- Datum: the end face of a 30 x 30 steel tube that slides inside a tube with a 34 x 34 bore.
- Job: centres the inner tube's tail and carries two PTFE strips along with it.
- Strips: 20 x 32 and 1.8 thick, flat on the inner tube's top and bottom, their middles 20 from the datum. They take the load, about 1.6 kN.
- Stop screw: a head 8.5 across and 5 high on the left face, 15 from the datum. It may hold the slider in place. It runs in a 9 wide slot through the outer tube's left wall, and is fitted through that slot.
- Motion: 160 mm by hand, a few times a day, dry.
- Room: 10 mm beyond the tube's end.
- Need: 150 a year, with no tooling.

Since the strips carry the load, this piece only has to hold them in place, and thin nylon will do. Printing in PA12 powder gives windows, cap and side hole in one step without a mould.

It is a cap that slips 40 mm over the tube. Its sides are 33.6 apart, which leaves 0.2 each way in the bore, with walls of 1.6. From top to bottom it measures 33.2, with walls of 1.4, so the 1.8 mm strips stand 0.2 proud and the nylon doesn't rub under load. Each window is 0.3 larger than its strip.

The stop screw goes in last, through the outer tube's slot, as the cap can't slip on past its head. The head then lies in an 8.7 mm hole, and so the slider travels with the tube. The end is 3 thick, has an 18 mm hole, and is chamfered to enter the bore.

The part in CadQuery (millimetres):

```python
"""Tail slider."""

import cadquery as cq

SLEEVE, ARM, ARM_WALL = 40, 30, 3  # welded, cold-sized precision tubes, EN 10305-5
ARM_ENDS = (-848, 10)
REACH_STOP = -5
LINER_L, LINER_PLAY, STRIP = 40, 0.4, (20, 1.8, 32)  # PTFE strips above and below the arm carry its tail in the sleeve
SLEEVE_BORE = SLEEVE - 2 * ARM_WALL
LINER = SLEEVE_BORE - LINER_PLAY


def strip_windows(z):
    return cq.Workplane("XY", origin=(0, 0, z)).box(STRIP[0] + 0.3, SLEEVE, STRIP[2] + 0.3)


pocket = (
    cq.Workplane("XY", origin=(0, 0, -LINER_L))
    .rect(ARM + LINER_PLAY, ARM + LINER_PLAY)
    .extrude(LINER_L)
    .edges("|Z")
    .fillet(5)
)

slider = (
    cq.Workplane("XY", origin=(0, 0, -LINER_L))
    .rect(LINER, LINER - LINER_PLAY)
    .extrude(LINER_L + 3)
    .edges("|Z")
    .fillet(2.4)
    .faces(">Z")
    .edges()
    .chamfer(1)
    .cut(pocket)
    .cut(strip_windows(-LINER_L / 2))
    .cut(cq.Workplane("XY", origin=(0, 0, -LINER_L)).circle(9).extrude(LINER_L + 3))
    .cut(
        cq.Workplane("YZ", origin=(-LINER / 2, 0, REACH_STOP - ARM_ENDS[1]))
        .circle(8.7 / 2)
        .extrude(4)
    )
)

result = slider
```
